The lowest strip of bodywork on a self-driving hospital robot hides its underside and backs the rubber bumper that feels obstacles, while beds knock it and cleaners wipe it with peroxide. With heights from the floor and radii from the robot's upright axis, its only support is a plastic band of 263 mm outside radius that begins 85 mm up; the bumper needs a backing of 266 mm radius from 70 to 94 mm over 112°, and its lead leaves 20° to one side of its middle at 80 mm; a light strip at 246 mm radius, from 52 to 62 mm up, must stay hidden, and sensor heads 21 mm across, centred 121 mm up, must stay clear. The ring parts at both flanks into equal halves for battery changes, which makes 400 halves a year.

The two radii fix the wall at 3 mm, and the section is the same all the way round. So each half is a flat ASA strip, about 830 x 54 mm, laser cut and bent hot round a drum; it needs no forming tool of its own shape.

The strip runs from 48 to 102 mm above the floor. That hides the light with 4 mm to spare and leaves 8.5 mm below the sensor heads. It overlaps the band by 17 mm, which is the glue area, and hangs free for 37 mm below it.

A 6 mm hole, 32 mm above the lower edge and 20° from the middle, passes the bumper's lead. Since both bumpers have their lead on the same side, one part serves front and back. The halves are cut short enough to leave 0.5 mm between them.

The model, in CadQuery:

```python
"""Skirt, one half. z = 0 is its lower edge, 48 mm above the floor."""

from math import degrees

import cadquery as cq

WALL = 3
SEAM = 0.5  # between fixed panels
BASE_R = 266
SKIRT_Z = (48, 102)
BUMPER_Z = (70, 94)
BAND_R = BASE_R - WALL
WIRE_HOLE, EDGE_WIRE_AZ = 6, 20

HALF_ARC = 180 - degrees(SEAM / BASE_R)  # the skirt parts at the flanks, so that battery and fuse can be changed

skirt = (
    cq.Workplane("XZ")
    .moveTo(BAND_R, 0)
    .lineTo(BASE_R, 0)
    .lineTo(BASE_R, SKIRT_Z[1] - SKIRT_Z[0])
    .lineTo(BAND_R, SKIRT_Z[1] - SKIRT_Z[0])
    .close()
    .revolve(HALF_ARC, (0, 0, 0), (0, 1, 0))
    .rotate((0, 0, 0), (0, 0, 1), -90 - HALF_ARC / 2)
)

wire_hole = (
    cq.Workplane("XZ")
    .workplane(offset=BASE_R + 1)
    .center(0, BUMPER_Z[0] + 10 - SKIRT_Z[0])
    .circle(WIRE_HOLE / 2)
    .extrude(-2 * WALL)
    .rotate((0, 0, 0), (0, 0, 1), EDGE_WIRE_AZ)
)

result = skirt.cut(wire_hole)
```
